Three air ejectors blow into the end of a vacuum module, close to people. This part closes that end, holds the sound-absorbing foam and lets the air out. The datum is the centre of the base tray's upper face, with z up.

- It continues a housing that ends at x = 39: 80.5 mm wide at the foot, 41.3 mm high, sides leaning in by 2°, R4.5 upper edges, 2.8 mm skin that thins to 2.6 mm at the mouth. Inside, a cross wall ends at x = 33.
- Jets leave at x = 70.5, y = 0 and ±20, z = 13, pointing along +x; 270 l/min of drive air plus what they draw in.
- Foam: five 8 mm sheets from x = 55.2 to 95.2, cut to fill the section. The first three have a tunnel from the tray up to z = 22.5, 58 mm wide, round the ejectors' ends; the last two stand across the jets. A duct is left free above z = 30.5, 58 mm wide. The foam may not creep towards x = 39.
- Air should leave slowly, with no straight path from a jet.
- M3 threads in the tray at (100, ±31), reached from above.
- Length limit x = 115. Yearly need: 500.

The foam does the damping; the cover has to hold it and place the outlet well. Nine upright slots, 3.4 × 13 mm, sit in the end wall between z = 22 and 35. The jets run at z = 13 into the foam, so the air has to turn back and leave along the roof. The slots total 375 mm² by their nominal size and about 345 mm² at the inner face, where the taper leaves them narrowest, so the 270 l/min of drive air alone leaves at about 13 m/s. What the ejectors draw in comes on top: as much again would make it 26 m/s.

The cover is moulded in PC-ABS with 2.2 mm walls. The slots taper so that a slide can form them. Two upright ribs, 1.2 mm thick at the foot, stand just ahead of the foam at the side walls and stop it creeping, clear of the middle where the air turns.

A tongue 5.4 mm long fits under the housing's skin with 0.5 mm of play at the sides and 0.6 mm under the roof, and holds the open end. Two posts take the M3 screws on a 2.5 mm floor, and 5 mm ribs tie them to the end wall.

The part in build123d (millimetres):

```python
"""Silencer cover."""

import math
from build123d import *

TRAY_L = 203
MODULE_W, BODY_H, COVER_H, EDGE_R = 80.5, 41.3, 41.2, 4.5
LEAN = math.tan(math.radians(2))
DRAFT = 0.5
TAPER = math.tan(math.radians(DRAFT))
BODY_X1 = 39
BODY_WALL, COVER_WALL = 2.8, 2.2
SILENCER_L, SILENCER_R, SILENCER_TONGUE = 68.5, 6, 5.4
TONGUE_PLAY, TONGUE_T, TONGUE_FOOT = 0.3, 1.4, 1.8
POST_X, POST_Y, POST_BORE = 100, 31, 5.7
POST_D, POST_FLOOR, POST_TIES = 8.6, 2.5, (1.4, 5)  # a rib ties each post to the end wall
VENTS, VENT_PITCH, VENT_W, VENT_H, VENT_Z = 9, 5.8, 3.4, 13, 28.5  # exhaust slots high in the far end, above the jets
PAD_X = 55.2
PAD_STOP_T, PAD_STOP_Y = 1.2, 33  # two ribs keep the pads off the turning room
UP = (Align.CENTER, Align.CENTER, Align.MIN)
DOWN = (Align.CENTER, Align.CENTER, Align.MAX)
CUT = Mode.SUBTRACT


def arch(x, inset=0.0, foot=0.0, height=BODY_H):
    """The housing's cross-section at x, inset from its skin."""
    half, top = MODULE_W / 2 - inset, height - inset
    with BuildSketch() as section:
        Polygon((-half + foot * LEAN, foot), (half - foot * LEAN, foot), (half - top * LEAN, top), (-half + top * LEAN, top), align=None)
        fillet(section.vertices().group_by(Axis.Y)[-1], max(EDGE_R - inset, 1))
    return Plane.YZ.offset(x) * section.sketch


def hood(seam, length, end_r, fall, inset, foot=0.0):
    """A cover's form from the seam to its end wall, inset from its skin; length is signed."""
    way, half, top = math.copysign(1, length), MODULE_W / 2 - inset, COVER_H - inset
    end = seam + length - way * inset
    with BuildPart() as form:
        with BuildSketch(Plane.XZ) as side:
            corner = (end - way * (top - fall) * LEAN, top - fall)
            with BuildLine():
                Polyline((seam, foot), (end - way * foot * LEAN, foot), corner, (seam, top), close=True)
            make_face()
            fillet(side.vertices().sort_by_distance((*corner, 0))[0], end_r - inset)
        extrude(amount=MODULE_W, both=True)
        with BuildSketch(Plane.YZ):
            Polygon((-half - 5 * LEAN, -5), (half + 5 * LEAN, -5), (half - 50 * LEAN, 50), (-half + 50 * LEAN, 50), align=None)
        extrude(amount=TRAY_L, both=True, mode=Mode.INTERSECT)
        flanks = [e for e in form.edges() if abs(e.center().Y) > half / 2 and e.center().Z > 1 and abs(e.center().X - seam) > 1]
        fillet(flanks, EDGE_R - inset)
    return form.part


def cover(seam, length, end_r, fall, tongue, tie):
    """A cover's shell with the tongue that slides under the body's skin, and its two screw posts."""
    way, outer, inner = math.copysign(1, length), BODY_WALL + TONGUE_PLAY, BODY_WALL + TONGUE_PLAY + TONGUE_T
    section = lambda u, inset, foot=0.0: arch(seam + way * u, inset, foot, COVER_H)
    with BuildPart() as shell:
        with BuildSketch():
            with Locations([(way * POST_X, s * POST_Y) for s in (-1, 1)]):
                Circle(POST_D / 2)
                with Locations((way * 6, 0)):
                    Rectangle(12, tie)
        extrude(amount=COVER_H, taper=-DRAFT)
        add(hood(seam, length, end_r, fall, 1), mode=Mode.INTERSECT)
        add(hood(seam, length, end_r, fall, 0) - hood(seam, length, end_r, fall, COVER_WALL, -1))
        with BuildPart():
            loft([section(-tongue, outer + 0.15, TONGUE_FOOT), section(0, outer, TONGUE_FOOT)])
            loft([section(0, 1), section(4, 1)])
            loft([section(-tongue, inner - 0.1, -1), section(0.8, inner, -1), section(4, COVER_WALL - 0.3, -1)], ruled=True, mode=CUT)
        with Locations([(way * POST_X, s * POST_Y, POST_FLOOR) for s in (-1, 1)]):
            Cone(POST_BORE / 2, POST_BORE / 2 + COVER_H * TAPER, COVER_H, align=UP, mode=CUT)
            Cylinder(3.4 / 2, POST_FLOOR, align=DOWN, mode=CUT)
    return shell.part


def vent_slots():
    with BuildPart() as slots:
        with BuildSketch(Plane.YZ.offset(BODY_X1 + SILENCER_L)):
            with Locations((0, VENT_Z)), GridLocations(VENT_PITCH, 0, VENTS, 1):
                SlotOverall(VENT_H, VENT_W, rotation=90)
        extrude(amount=-4, taper=2)
    return slots.part


with BuildPart() as part:
    with BuildSketch():
        with Locations([(PAD_X - PAD_STOP_T, s * (PAD_STOP_Y + 5)) for s in (-1, 1)]):
            Rectangle(PAD_STOP_T, 10)
    extrude(amount=COVER_H, taper=-DRAFT)
    add(hood(BODY_X1, SILENCER_L, SILENCER_R, 0, 1), mode=Mode.INTERSECT)
    add(cover(BODY_X1, SILENCER_L, SILENCER_R, 0, SILENCER_TONGUE, POST_TIES[1]))
    add(vent_slots(), mode=CUT)

result = part.part
```
